A small quadcopter needs a lid over its electronics, 100,000 a year. Measured from the floor under its centre (x left, y toward the tail, z up), the walls it continues are about 68 mm apart at y −40 and 38 mm apart behind y 0. The seam runs at z 41.3 from the nose to y −54, falls to 38.4 at y −29, passes over the arm pockets at 41.7, drops to 22 between y 0 and 12, then runs near 37.7 to a tail lamp at y 49. Under the lid are a switch tip at z 55.3 and a GPS module reaching z 50.6. Four seats, 3.8 mm across and 0.8 mm deep, have 1.1 mm floors with 1.9 mm holes; the floors' tops are at z 44.0 for (±28.5, −43) and z 42.5 for (±8, 45.7). An 8.4 mm button passes through at y 19, and a lamp visor fills the nose. The lid may land on its back under 1.6 N.

The lid is seen, handled and lightly loaded, so it is moulded in ABS with a 1.1 mm wall. The mould parts along the stepped seam, and the side walls lean in 2.3°, which lets the shell release upward.

Four bosses hang from the roof into the seats, so the same features locate the lid and hold it. Each is 3.7 mm across at its end, 0.1 mm less than its seat, with a small lead-in. A 1.7 × 6 mm tapping screw from below passes the 1.1 mm floor and bites 4.9 mm into a 1.35 mm pilot hole. No screw shows on top.

The bosses are cored on up to the roof's inner face, which avoids a solid lump of plastic that would sink the visible surface deeply. The ring left round each core is still 1.3 to 1.4 mm thick where it meets the 1.1 mm roof, about twice the 0.7 mm (60% of the wall) that usually keeps a surface free of marks. Faint sinks may therefore show over the four bosses; look for them on the first mouldings, and if they show, give the mould's outer face a fine texture to mask them.

The button hole is 8.7 mm, which leaves 0.15 mm all round. The upper half of the visor's opening is cut in the nose edge, so the visor can be set in before the lid closes over it.

The model, in CadQuery:

```python
"""Upper shell."""

import math
import cadquery as cq

WALL = 1.1
DRAFT, SHUT_OFF = 1.0, 3.2  # the second on edges along which a mould's halves shut on each other
SEAM = 0.1
BIG_PILOT = 1.35
BIG_BOSS = 3.7
BIG_DEPTH = 5.4
HULL = [
    (-62, 44.9, (10, 45.0), (17.3, 44.8), (21.3, 50.0), (31.5, 49.4), (33.5, 42.0)),
    (-57, 47.9, (10, 47.7), (17.5, 46.0), (21.8, 50.8), (31.7, 49.9), (33.6, 42.0)),
    (-50, 52.5, (11, 52.4), (18.5, 48.5), (23.0, 52.4), (32.0, 50.8), (33.8, 42.0)),
    (-40, 56.9, (12, 56.9), (20.0, 52.3), (24.5, 54.2), (32.4, 51.6), (33.9, 42.0)),
    (-30, 59.3, (13, 59.2), (20.0, 55.0), (25.5, 54.9), (32.6, 51.8), (33.8, 42.0)),
    (-20, 60.0, (13, 59.7), (19.5, 56.2), (25.0, 53.8), (32.6, 50.8), (33.6, 42.0)),
    (-13, 59.9, (13, 59.4), (18.8, 56.6), (23.3, 52.5), (32.0, 49.6), (33.0, 42.0)),
    (-10, 59.7, (13, 59.2), (18.4, 56.7), (21.3, 52.2), (28.5, 48.7), (29.8, 42.0)),
    (-6, 59.5, (13, 58.9), (18.0, 56.8), (19.3, 52.2), (21.6, 47.8), (22.2, 42.0)),
    (-1, 59.1, (13, 58.5), (17.7, 56.8), (18.6, 52.0), (19.0, 47.4), (19.3, 42.0)),
    (8, 58.5, (13, 57.9), (17.5, 56.6), (18.4, 52.0), (18.9, 47.0), (19.2, 42.0)),
    (30, 57.0, (13, 56.4), (17.3, 55.4), (18.3, 51.5), (18.8, 47.0), (19.2, 42.0)),
    (48, 55.6, (12.5, 55.1), (16.9, 54.4), (18.0, 50.5), (18.7, 46.5), (19.2, 42.0)),
    (54, 54.7, (12, 54.3), (16.6, 53.7), (17.8, 50.0), (18.5, 46.0), (19.1, 42.0)),
    (59, 52.2, (11, 51.9), (14.8, 51.4), (16.0, 48.5), (16.8, 45.0), (17.3, 41.5)),
]
SIDE_LEAN = 2.3  # the hull's walls lean in by this angle
NOSE_Y, NOSE_R, TAIL_Y = -60.5, 94, 57.5  # the nose is an arc in plan
EYE_X, EYE_Z, EYE_R, VISOR_Z = 25.5, 41.3, 6.7, (38.0, 44.2)
WAIST_Z = 22.0
POCKET_Z, POCKET_Y = (29.95, 41.7), -28.9  # floor and roof of the front arms' pockets, and where they begin
CHEEK_SEAM = [(-75, EYE_Z), (-54, EYE_Z), (POCKET_Y, 38.4)]  # side views (y, z) of the seams
PANEL_SEAM = [(12.4, WAIST_Z), (13.2, 37.6, 2), (46.4, 37.8, 3), (49.4, 40.8)]
LIGHT_Y, LIGHT_Z = (49.4, 54.2), (40.8, 42.4)  # the lower corners of the tail light
DECK_Z, DECK_T = 41.4, WALL
NOSE_SCREW, NOSE_Z, TAIL_SCREW = (28.5, -43.0), 44.0, (8.0, 45.7)
BUTTON_Y = 19.0
BUTTON_D = 8.4


def tan(degrees):
    return math.tan(math.radians(degrees))


def turned(*profile, at=(0, 0)):
    """A solid of revolution about z, from (radius, z)."""
    return cq.Workplane("XZ", origin=(*at, 0)).polyline(profile).close().revolve(360, (0, 0, 0), (0, 1, 0))


def spigot(at, z0, z1):
    """A screw boss that hangs from z0, with a lead-in at its end z1."""
    r = BIG_BOSS / 2
    return turned((0, z0), (r + (z0 - z1) * tan(0.6), z0), (r, z1 + 0.25), (r - 0.2, z1), (0, z1), at=at)


def pin(at, d, z0, z1):
    return cq.Workplane("XY", origin=(*at, z0)).circle(d / 2).extrude(z1 - z0)


def across(profile):
    """A side view (y, z) drawn out along x."""
    return cq.Workplane("YZ", origin=(-60, 0, 0)).polyline(profile).close().extrude(120)


def between(rows, t):
    """The row at t, on curves through the given rows that never overshoot them."""
    steps = [b[0] - a[0] for a, b in zip(rows, rows[1:])]
    rates = [[(v - u) / h for u, v in zip(a, b)] for a, b, h in zip(rows, rows[1:], steps)]
    slopes = [rates[0], *([2 * p * q / (p + q) if p * q > 0 else 0 for p, q in zip(a, b)] for a, b in zip(rates, rates[1:])), rates[-1]]
    k = max([0, *(i for i in range(len(steps)) if rows[i][0] <= t)])
    s, h = (t - rows[k][0]) / steps[k], steps[k]
    return [(1 + 2 * s) * (1 - s) ** 2 * a + s * (1 - s) ** 2 * h * p + s * s * (3 - 2 * s) * b + s * s * (s - 1) * h * q for a, b, p, q in zip(rows[k], rows[k + 1], slopes[k], slopes[k + 1])]


def skin(rows, rim, depth, stations):
    """A smooth solid along y that ends flat at the height rim, and lies depth under the surface that the rows give."""
    rows = [(y, top, *(v for point in points for v in point)) for y, top, *points in rows]

    def guide(y):
        _, top, *v = between(rows, y)
        half = [(v[i], v[i + 1]) for i in range(0, len(v), 2)]
        half += [(v[-2] + abs(rim - v[-1]) * f * tan(SIDE_LEAN), v[-1] + (rim - v[-1]) * f) for f in (1 / 3, 2 / 3, 1)]
        line = [cq.Vector(x, y, z) for x, z in [*((-x, z) for x, z in half[::-1]), (0, top), *half]]
        return [line[0], *((a + b * 4 + c) * (1 / 6) for a, b, c in zip(line, line[1:], line[2:])), line[-1]], line

    sections = []
    for y in stations:
        (points, line), ahead, behind = guide(y), guide(y - 1)[0], guide(y + 1)[0]
        for i, point in enumerate(points):
            way = (line[min(i + 1, len(line) - 1)] - line[max(i - 1, 0)]).normalized()
            inward = cq.Vector(way.z, 0, -way.x)
            slope = max(abs((beside[i] - point).dot(inward)) for beside in (ahead, behind))
            points[i] = point + inward * (depth * min(math.hypot(1, 1.12 * slope), 2.8))
        for i in (0, -1):
            points[i] = cq.Vector(points[i].x, y, rim - depth)
        curve = cq.Edge.makeSpline(
            points,
            tangents=[points[1] - points[0], points[-1] - points[-2]],
            parameters=list(range(len(points))),
            scale=False,
        )
        sections.append(cq.Wire.assembleEdges([curve, cq.Edge.makeLine(points[-1], points[0])]))
    return cq.Workplane(obj=cq.Solid.makeLoft(sections))


def plan_limits(depth):
    """The fuselage's ends in plan: the arc of the nose, and the tail."""
    r = NOSE_R - depth
    nose = (
        cq.Workplane("YZ", origin=(0, NOSE_Y + NOSE_R, 0))
        .polyline([(0, 0), (r - EYE_Z * tan(DRAFT), 0), (r, EYE_Z), (r - 30 * tan(DRAFT), EYE_Z + 30), (0, EYE_Z + 30)])
        .close()
        .revolve(360, (0, 0, 0), (0, 1, 0))
    )
    z0, z1 = WAIST_Z - 4, 70
    end = TAIL_Y - depth + 4 * tan(DRAFT)
    tail = across([(-70, z0), (end, z0), (end - (z1 - z0) * tan(DRAFT), z1), (-70, z1)])
    return nose.intersect(tail)


def hull(depth=0.0):
    stations = [*range(-62, -16, 3), *range(-15, 0), *range(0, 50, 3), *range(50, 60)]
    return skin(HULL, WAIST_Z - 2, depth, stations).intersect(plan_limits(depth))


def above(seam, shift=0.0):
    """All that lies above a seam, which is given from the side and runs toward the tail."""
    line = [(y, z + shift) for y, z, *_ in seam]
    body = across([*line, (line[-1][0], 90), (line[0][0], 90)])
    for (y, z), (_, _, *radius) in zip(line, seam):
        if radius:
            body = body.edges(cq.selectors.NearestToPointSelector((0, y, z))).fillet(radius[0])
    return body


LIGHT_LEAN = 20 * tan(SHUT_OFF)  # the seams before and behind the tail light lean back by so much in 20 mm
UPPER_SEAM = [*CHEEK_SEAM, (POCKET_Y + 0.4, POCKET_Z[1]), (-1.0, POCKET_Z[1]), (0, WAIST_Z), *((y - SEAM, *rest) for y, *rest in PANEL_SEAM), (LIGHT_Y[0] - SEAM + LIGHT_LEAN, LIGHT_Z[0] + 20)]


def mask(y0, y1):
    """The visor's outline, two eyes and the bar between them, drawn out along y."""
    plane = cq.Workplane("XZ", origin=(0, y1, 0))
    bar = plane.center(0, sum(VISOR_Z) / 2).rect(2 * EYE_X, VISOR_Z[1] - VISOR_Z[0]).extrude(y1 - y0)
    eyes = (
        cq.Workplane("XZ", origin=(0, y1, 0))
        .pushPoints([(EYE_X, EYE_Z), (-EYE_X, EYE_Z)])
        .circle(EYE_R)
        .extrude(y1 - y0)
    )
    corners = cq.selectors.BoxSelector((2 - EYE_X, y0, EYE_Z - EYE_R), (EYE_X - 2, y1, EYE_Z + EYE_R))
    return bar.union(eyes).edges("|Y").edges(corners).fillet(4)


def nose_window():
    return mask(-70, -48).cut(plan_limits(WALL + 0.2))


inside, middle = hull(WALL), hull(WALL / 2)
part = hull().cut(inside).intersect(above(UPPER_SEAM, SEAM / 2))

# Screw bosses, cored up to the wall; their ends locate the shell
for (x, y), roof, foot in ((NOSE_SCREW, 54, NOSE_Z), (TAIL_SCREW, 56, DECK_Z + DECK_T)):
    for at in ((x, y), (-x, y)):
        tip = foot + BIG_DEPTH - 0.2
        r = BIG_PILOT / 2
        core = turned((0, tip), (r, tip), (r - (roof - tip) * tan(0.6), roof), (0, roof), at=at)
        part = (
            part.union(spigot(at, roof, foot).intersect(middle))
            .cut(pin(at, BIG_PILOT, foot - 1, foot + BIG_DEPTH))
            .cut(core.intersect(inside))
        )

part = part.cut(nose_window()).cut(pin((0, BUTTON_Y), BUTTON_D + 0.3, 50, 70))
part = part.cut(turned((0, 55.9), (BUTTON_D / 2 + 0.8, 55.9), (BUTTON_D / 2, 57), (0, 57), at=(0, BUTTON_Y)))  # leads the button in

result = part
```
